Job: turn a drone's rotor shaft from a motor beside it, at a fifth of the motor's speed.

Heights are from the motor's end face. The nylon pinion has 7 teeth of module 0.3, 20° pressure angle, profile shift +0.5 and 2.9 mm tip diameter; it stands between 0.8 and 2.9 mm. Its axis is 6.3 mm from yours. The motor can is 7 mm across, and a 2.5 mm collar on it rises to 0.4 mm.

Your shaft is smooth steel, 2.4 mm across where the gear sits. That diameter ends in a shoulder at 2.7 mm, and the bush above it begins at 3.0 mm. The shaft may rise by 0.3 mm in flight.

The worst torque on the shaft in flight is 5 mN m, and top speed is 8,800 rpm. A blocked propeller puts up to 18 mN m on it for 0.1 s, until the power is cut. There is no lubricant, and fine dust gets in through air windows. Quantity: 400,000 a year.

Seven teeth times five gives 35, on a pitch diameter of 10.5 mm. The shift is −0.5, to match the pinion at 6.3 mm centres. I thin the teeth by 0.08 mm for backlash, so that small moulding errors and dust don't bind the mesh.

Tooth load in flight is 5 mN m / 5.25 mm = 0.95 N. That is light work for acetal, which slides dry on nylon and holds its size in damp air. A blocked propeller raises the load to 18 / 5.25 = 3.4 N. With all of it at the tip of one tooth, 0.675 mm above a root 0.395 mm thick, the stress is 3.4 × 0.675 × 6 / (1.7 × 0.395²) = 52 MPa. Acetal yields at about 65 MPa, so the teeth hold. The teeth are moulded; cutting them one gear at a time would cost far more at this quantity.

The face is 1.7 mm wide and starts at 0.8 mm, which leaves 0.4 mm over the motor's collar where the two overlap.

That is short for a press fit, so a hub 4.4 mm across adds 0.6 mm below and makes the grip 2.3 mm long. The bore is 2.36 mm, 0.04 mm under the shaft, and presses on it with about 21 MPa when new. If creep leaves a third of that, friction of 0.2 still holds 0.2 × 7 MPa × π × 2.4 mm × 2.3 mm × 1.2 mm = 29 mN m, more than the 18 mN m of a blocked propeller.

The part in CadQuery (millimetres):

```python
"""Rotor gear. z points up from the underside of the teeth, which lies 0.8 mm above the motor's end face."""

import math
import cadquery as cq

GRIP = 0.02  # interference a side of what is pressed into plastic
MODULE = 0.3
GEAR_TEETH = 35
TOOTH_SHIFT = 0.5
BACKLASH = 0.08
GEAR_L = 1.7
GEAR_HUB = 0.6
BARREL_D = 2.4


def polar(radius, angle, about=(0, 0)):
    return about[0] + radius * math.cos(math.radians(angle)), about[1] + radius * math.sin(math.radians(angle))


def gear_outline(teeth, shift, tip_r, backlash=0.0):
    """Involute teeth of 20 degrees; the first points along +x."""
    pressure, pitch_r = math.radians(20), MODULE * teeth / 2
    base_r, root_r = pitch_r * math.cos(pressure), pitch_r - MODULE * (1.25 - shift)
    involute = lambda angle: math.tan(angle) - angle
    thick = MODULE * (math.pi / 2 + 2 * shift * math.tan(pressure)) - backlash
    half = lambda r: math.degrees(thick / (2 * pitch_r) + involute(pressure) - involute(math.acos(min(base_r / r, 1))))
    radii = [base_r + (tip_r - base_r) * k / 4 for k in range(5)]
    outline = cq.Workplane("XY").moveTo(*polar(root_r, -half(base_r)))
    for k in range(teeth):
        middle, pitch = 360 * k / teeth, 360 / teeth
        rising, falling = ([polar(r, middle + way * half(r)) for r in radii] for way in (-1, 1))
        feet = [polar(root_r, middle + turn) for turn in (half(base_r), pitch - half(base_r))]
        outline = (
            outline.lineTo(*rising[0])
            .spline(rising[1:], includeCurrent=True)
            .lineTo(*falling[-1])
            .spline(falling[-2::-1], includeCurrent=True)
            .lineTo(*feet[0])
            .lineTo(*feet[1])
        )
    return outline.close()


def make_rotor_gear():
    hub = cq.Workplane("XY").circle(BARREL_D / 2 + 1).extrude(-GEAR_HUB)
    return (
        gear_outline(GEAR_TEETH, -TOOTH_SHIFT, MODULE * (GEAR_TEETH / 2 + 1 - TOOTH_SHIFT), BACKLASH)
        .extrude(GEAR_L)
        .union(hub)
        .faces("<Z")
        .workplane(origin=(0, 0, 0))
        .hole(BARREL_D - 2 * GRIP)
    )


result = make_rotor_gear()
```
